Steel cans, 14 mm in diameter and 38 mm long, roll down a hopper onto a grooved metering roller. Fill the space between the hopper's floor and the rising side of that roller, so that cans pass over without catching.

Measure from the roller's axis, x outward and y up. The roller's radius is 50 mm. The hopper's floor ends at x 111, y 72 and slopes down toward the roller at 16°. Two pairs of flat walls enclose the space, and the cans need 0.5 mm of end play between them. The bearing cheeks reach to x 80 and y 55; the hopper's walls continue beyond. The piece must hold both pairs at the right distance. A full hopper weighs about 5 kg. The roller turns in 60° steps. Twelve needed a year.

The piece is both a ramp and a spacer, so its width is the size that matters. I mill it from 6061 aluminium to 38.5 mm, which gives a 38 mm can its 0.5 mm of end play.

The top runs straight from x 110, y 72 down to the roller at about 34°. That is steeper than the 16° floor, so the joint is a crest, with no hollow for a can to lodge in. The cans still queue across it, because the roller takes them only groove by groove. The face toward the roller is an arc of 51 mm radius from 15° to 32°. It leaves a 1 mm gap, far too small for a 14 mm can to enter.

Each side has four M4 threads, 11 mm deep. Two lie under the bearing cheek and two under the hopper wall, so one block ties all four walls together. The opposite holes stop short of each other in the middle. The 5 kg heap hardly loads so solid a block.

The part in CadQuery (millimetres):

```python
"""Hopper shoe."""

from math import cos, radians, sin
import cadquery as cq


def grid(first, second):
    return [(a, b) for a in first for b in second]


def polar(radius, angle):
    return (radius * cos(radians(angle)), radius * sin(radians(angle)))


PITCH = {3: 0.5, 4: 0.7, 5: 0.8, 6: 1, 8: 1.25, 10: 1.5, 12: 1.75, 16: 2}
TAP_DRILL = {3: 2.5, 4: 3.3, 5: 4.2, 6: 5, 8: 6.8, 10: 8.5, 12: 10.2, 16: 14}
CAN_L = 38
HOPPER_GAP = CAN_L + 0.5
SHOE_R = 51
SHOE_X, SHOE_TOP, SHOE_ARC, SHOE_CHEEK_SCREWS, SHOE_PLATE_SCREWS = 110, 72, (15, 32), [(58, 21), (66, 31)], grid([102], (25, 55))


def tapped_holes(body, plane, points, m, depth):
    """Blind, drilled three pitches deeper than the thread."""
    return (
        body.copyWorkplane(plane)
        .pushPoints(points)
        .circle(m / 2)
        .cutBlind(depth)
        .pushPoints(points)
        .circle(TAP_DRILL[m] / 2)
        .cutBlind(depth + (3 if depth > 0 else -3) * PITCH[m])
    )


def across_hopper(body, points, gap=HOPPER_GAP):
    body = tapped_holes(body, cq.Workplane("XY", origin=(0, 0, gap / 2)), points, 4, -11)
    return tapped_holes(body, cq.Workplane("XY", origin=(0, 0, -gap / 2)), points, 4, 11)


def make_hopper_shoe():
    """It leads the cans down onto the roller's rising side."""
    low, high = (polar(SHOE_R, a) for a in SHOE_ARC)
    shoe = (
        cq.Workplane("XY")
        .moveTo(*low)
        .lineTo(SHOE_X, low[1])
        .lineTo(SHOE_X, SHOE_TOP)
        .lineTo(*high)
        .threePointArc(polar(SHOE_R, sum(SHOE_ARC) / 2), low)
        .close()
        .extrude(HOPPER_GAP / 2, both=True)
    )
    return across_hopper(shoe, SHOE_CHEEK_SCREWS + SHOE_PLATE_SCREWS)


result = make_hopper_shoe()
```
